This lid closes a battery pack and carries its latch. z = 0 is the pack's underside; y runs rearward, x from the middle.

The tub's rim is at z = 15.5, 34 x 57.5 mm from y = -19.5 to 38, with 1 mm walls. In the middle of the rear wall a notch, 14.3 mm wide, is open from the rim down to z = 11. Two more notches break the rim: one 9.6 mm wide in the middle of the front wall, for a socket whose top is at z = 15.4, and one 8.6 mm wide at y = -2 in the wall at x = 17, for the charging port. The pack slides under a ceiling at z = 17. Below the lid, the cell's top is at z = 10 and needs 1 mm to swell. A circuit board ends at y = 9.8, its top at z = 12.3. It has 2 mm holes at (-13.3, -15.5) and (13.3, 7) and must be held down.

The latch is a springy plastic tongue, 11 wide and 1.8 thick, flush with z = 16.5. Its foot lies from y = 6.5 to 13.5, with two 1.95 mm holes at (±3, 10). From there it runs to the rear end and must be free to bend down 2 mm. A thumb presses it with about 6 N at y = 35. Yearly need: 100,000.

The latch needs room to bend, yet the cell must stay covered. I sink a closed well into the lid instead of cutting a slot. It is shallow under the latch's foot, where the board lies below. Behind that its floor drops to z = 12, which gives the tongue 2.7 mm. The floor is 1 mm thick, so the cell keeps its 1 mm.

The press makes 6 x 21.5 = 129 N mm at the latch's root. A flat 1 mm lid would give under that; the well's walls stiffen it. Two pegs place the foot, which is welded.

The lid is an ABS moulding, welded on the rim. Flat faces don't weld reliably by ultrasound, so the lid has energy directors for both welds, which melt as the parts are pressed together: ridges 0.3 mm high and 0.6 wide on its underside, along the middle of the tub's rim but not round its corners or across its notches, and two more across the latch's seat, at y = 8 and 12. The socket's top is only 0.1 mm below the lid, so a ridge there would strike it. Short tongues, 1.5 deep, locate it inside the tub. Two posts press on the board, with 1.8 mm pins in its holes. The well is open at the top and rear, so the cavity forms it without a slide.

CAD program (CadQuery, mm):

```python
"""Battery lid. Closed all over the cell. The walls of its well stiffen the latch's seat."""

import math
import cadquery as cq

THIN_BOARD = 0.8
PACK_W = 34
PACK_Y = (-19.5, 38)
PACK_H = 16.5
PACK_WALL = 1
CELL = (30, 52, 9)
CELL_PAD = (28, 28, 0.5)
SWELL = 1  # free room over the whole cell
PACK_PINS = [(-13.3, -15.5), (13.3, 7)]
PACK_BOARD_Z = PACK_WALL + CELL[2] + CELL_PAD[2] + SWELL
PACK_POST_D = 3.4
PACK_PIN_HOLE = 2
LATCH_W = 11
LATCH_T = 1.8
LATCH_ROOT = 13.5
LATCH_FOOT, LATCH_PLAY, LATCH_PIN_D, LATCH_PIN_X = 7, 0.6, 1.8, 3


def tan(degrees):
    return math.tan(math.radians(degrees))


def both(x, y):
    return [(-x, y), (x, y)]


def post(d, root, tip, draft=0.7):
    """A round boss or core pin along z: d across at its tip, drafted toward its root."""
    length = abs(tip - root)
    start, way = cq.Vector(0, 0, root), cq.Vector(0, 0, 1 if tip > root else -1)
    if draft:
        solid = cq.Solid.makeCone(d / 2 + length * tan(draft), d / 2, length, start, way)
    else:
        solid = cq.Solid.makeCylinder(d / 2, length, start, way)
    return cq.Workplane(obj=solid)


def block(w, l, root, tip, draft=0.7, at=(0, 0)):
    """A rib, pad or pocket along z: w by l at its tip, drafted toward its root."""
    grow = abs(tip - root) * tan(draft)
    return (
        cq.Workplane("XY", origin=(*at, root))
        .rect(w + 2 * grow, l + 2 * grow)
        .workplane(offset=tip - root)
        .rect(w, l)
        .loft(ruled=True)
    )


def placed(shape, places):
    return cq.Workplane("XY").pushPoints(places).eachpoint(lambda loc: shape.val().moved(loc))


PACK_L, PACK_MIDDLE, TUB_H = PACK_Y[1] - PACK_Y[0], (PACK_Y[0] + PACK_Y[1]) / 2, PACK_H - PACK_WALL
PACK_BOARD_TOP = PACK_BOARD_Z + THIN_BOARD
WELL_W, WELL_FLOOR = LATCH_W + 2 * LATCH_PLAY, PACK_WALL + CELL[2] + SWELL + PACK_WALL  # the lid's well for the latch
LATCH_PINS = both(LATCH_PIN_X, LATCH_ROOT - LATCH_FOOT / 2)
RIM_X, RIM_Y = (PACK_W - PACK_WALL) / 2, (PACK_Y[0] + PACK_WALL / 2, PACK_Y[1] - PACK_WALL / 2)  # the middle of the tub's rim
# Energy directors, each from end to end; those on the rim stop short of its corners and notches.
RIM_RIDGES = [((-RIM_X, -17.5), (-RIM_X, 36)), ((RIM_X, -17.5), (RIM_X, -7)), ((RIM_X, 3), (RIM_X, 36)),
              *(((side * near, y), (side * 15, y)) for near, y in zip((5.5, 8), RIM_Y) for side in (-1, 1))]
SEAT_RIDGES = [((-5, y), (5, y)) for y in (8, 12)]


def latch_well(more, end):
    """The latch's room in the lid, more all round: a seat for its foot and a deeper well under its tongue, open at the top and the rear."""
    steps = ((LATCH_ROOT - LATCH_FOOT - 0.2, PACK_H - LATCH_T), (LATCH_ROOT, WELL_FLOOR))
    seat, well = (
        block(WELL_W + 2 * more, end - start + more, PACK_H, floor - more, 1, at=(0, (end + start - more) / 2))
        for start, floor in steps
    )
    return seat.union(well)


def ridge(start, end, face, way):
    """An energy director, 0.3 high and 0.6 wide at its foot; it stands up (1) or hangs down (-1) from the face at that height."""
    (x0, y0), (x1, y1) = start, end
    return block(abs(x1 - x0) + 0.1, abs(y1 - y0) + 0.1, face - way * 0.1, face + way * 0.3, 40, at=((x0 + x1) / 2, (y0 + y1) / 2))


rear = PACK_Y[1]
lid = (
    cq.Workplane("XY", origin=(0, PACK_MIDDLE, TUB_H))
    .rect(PACK_W, PACK_L)
    .extrude(PACK_WALL)
    .edges("|Z")
    .fillet(2)
    .faces(">Z")
    .edges()
    .chamfer(0.3)
    .union(latch_well(PACK_WALL, rear - 0.15))
    .cut(latch_well(0, rear + 1))
    .union(placed(post(LATCH_PIN_D - 0.15, PACK_H - LATCH_T - 0.1, PACK_H - 0.3, 3), LATCH_PINS))
)
# tongues that locate it in the tub, and pins that hold the board down
lid = (
    lid.union(placed(block(1, 16, TUB_H + 0.1, TUB_H - 1.5), both(PACK_W / 2 - PACK_WALL - 0.6, 24)))
    .union(placed(block(5, 1, TUB_H + 0.1, TUB_H - 1.5), both(11.5, rear - PACK_WALL - 0.6)))
    .union(placed(block(3, 1, TUB_H + 0.1, TUB_H - 1.5), both(8, PACK_Y[0] + PACK_WALL + 0.6)))
    .union(placed(post(PACK_POST_D, TUB_H + 0.1, PACK_BOARD_TOP), PACK_PINS))
    .union(placed(post(PACK_PIN_HOLE - 0.2, PACK_BOARD_TOP + 0.1, PACK_BOARD_Z + 0.1, 0), PACK_PINS))
)
# energy directors over the tub's rim and under the latch's foot; the welds melt them
for ends in RIM_RIDGES:
    lid = lid.union(ridge(*ends, TUB_H, -1))
for ends in SEAT_RIDGES:
    lid = lid.union(ridge(*ends, PACK_H - LATCH_T, 1))

result = lid
```
